Bevel gears of module 2.5, with 60° pitch cones, must be set to the right depth of mesh when a robot's wrist is assembled. Each sits on a Ø60 shaft behind a Ø66 shoulder, and a 60 x 76 x 8 bearing follows. Something between shoulder and bearing has to take up the gap, nominally 0.5 mm, in steps of 0.02 mm. It may touch only the bearing's inner ring, which ends at about Ø66.4; the outer ring starts at Ø69.6 and turns separately. Gear thrust reaches 350 N, in grease. There are three such places in a robot, so 1,200 are fitted each year, from a stock of thicknesses.

A flat ring does the job. Its outside is Ø66, equal to the shoulder and just inside the inner ring's edge, so it can't rub on the outer ring. The bore is Ø60.2, which slides over the ground shaft but keeps the ring centred. That leaves a land 2.9 mm wide, and 350 N on its 575 mm² is only 0.6 MPa.

Thickness is what matters, so it comes from rolled shim stock, and no face is machined. The drawn ring is 0.5 mm; the others share its outline. One step of 0.02 mm changes the backlash by 2 x 0.02 x tan 20° x sin 60°, about 0.013 mm, which is fine enough for gears of this size.

Stainless 304 stays clean in the fitter's box. A laser cuts the outline without a tool, and polishing removes the burrs, which would otherwise add to the thickness.

The model, in CadQuery:

```python
"""Inner shim."""

import cadquery as cq

EASY = 0.1
SHIM = 0.5
BEARINGS = {"trunnion": (100, 125, 13), "wrist": (130, 146, 8), "flange": (90, 106, 8), "middle": (70, 86, 8), "inner": (60, 76, 8),
            "6002": (15, 32, 9), "NJ203": (17, 40, 12), "6203": (17, 40, 12)}  # bore, outside, width

INNER_D = BEARINGS["inner"][0]
ABUTMENT = 6  # on the diameter of a shoulder or shim that meets an inner ring

result = (
    cq.Workplane("XY")
    .circle((INNER_D + ABUTMENT) / 2)
    .circle((INNER_D + 2 * EASY) / 2)
    .extrude(SHIM)
)
```
